- Closes the opening in a robot's side panel through which technicians reach plugs.
- A Wi-Fi antenna sits behind it and must transmit through it.
- Datum: the middle of the opening, which is 430 mm long and 114 mm high with 10 mm corners, in a flat, painted steel panel.
- Eight M3 threads in the panel: 73 and 219 mm either side of the datum, each 65 mm above and below it.
- Room: the panel is flat for 81 mm above the datum and 92 mm below. Nothing may stand out more than 6 mm, screw heads of 1.65 mm included.
- Knocks from feet and trolleys, wet mopping, 10 to 40 °C; fitted at about 20 °C.
- Yearly need: 300.

Steel would shut the antenna in, so the cover is plastic: white ABS sheet, 3 mm thick, cut on a router; a laser would melt its edges and give off hydrogen cyanide. A flat sheet needs no mould, which suits 300 a year. With the screw heads it stands 4.65 mm out of the panel.

It laps the opening by 16 mm all round, so it measures 462 x 146 mm. The upper and lower rows of screws then have 8 mm of plastic outside their centres, and the cover stays within the flat part of the panel. The corners are rounded to 8 mm because people brush past.

ABS grows more than steel. Over the 438 mm between the outer screws, 20 K of warming makes a difference of about 0.7 mm, or 0.35 mm at each end. Holes of 3.8 mm give an M3 screw 0.4 mm each way, so the sheet can grow without buckling.

The model, in FreeCAD:

```python
"""Service cover. Plastic, so that it is also the radio's window.

The origin lies 212 mm below the middle of the opening, on the panel's outer face; x runs along the panel, y up, z outward.
"""

import FreeCAD as App
import Part
from FreeCAD import Vector

WIDE_CLEAR = {3: 3.8, 4: 5, 6: 7}  # clearance holes by screw size, with room for the sheet to grow
SERVICE, SERVICE_Z, SERVICE_LAP, SERVICE_T, SERVICE_STEP = (430, 114), 212, 16, 3, 146  # the opening in the side panel, and its cover
SIDES = (-1, 1)


def grid(across, along, x=0, y=0):
    return [(x + i * across / 2, y + k * along / 2) for i in SIDES for k in SIDES]


def holes(points, d, depth):
    return [Part.makeCylinder(d / 2, depth, Vector(x, y, 0)) for x, y in points]


SERVICE_SCREWS = [p for k in (1, 3) for p in grid(k * SERVICE_STEP, SERVICE[1] + SERVICE_LAP, y=SERVICE_Z)]

width, height = SERVICE[0] + 2 * SERVICE_LAP, SERVICE[1] + 2 * SERVICE_LAP
cover = Part.makeBox(width, height, SERVICE_T, Vector(-width / 2, SERVICE_Z - height / 2, 0))
corners = [e for e in cover.Edges if abs(e.CenterOfMass.z - SERVICE_T / 2) < 0.01]
cover = cover.makeFillet(8, corners)
cover = cover.cut(holes(SERVICE_SCREWS, WIDE_CLEAR[3], SERVICE_T))

result = cover
Part.show(result)
```
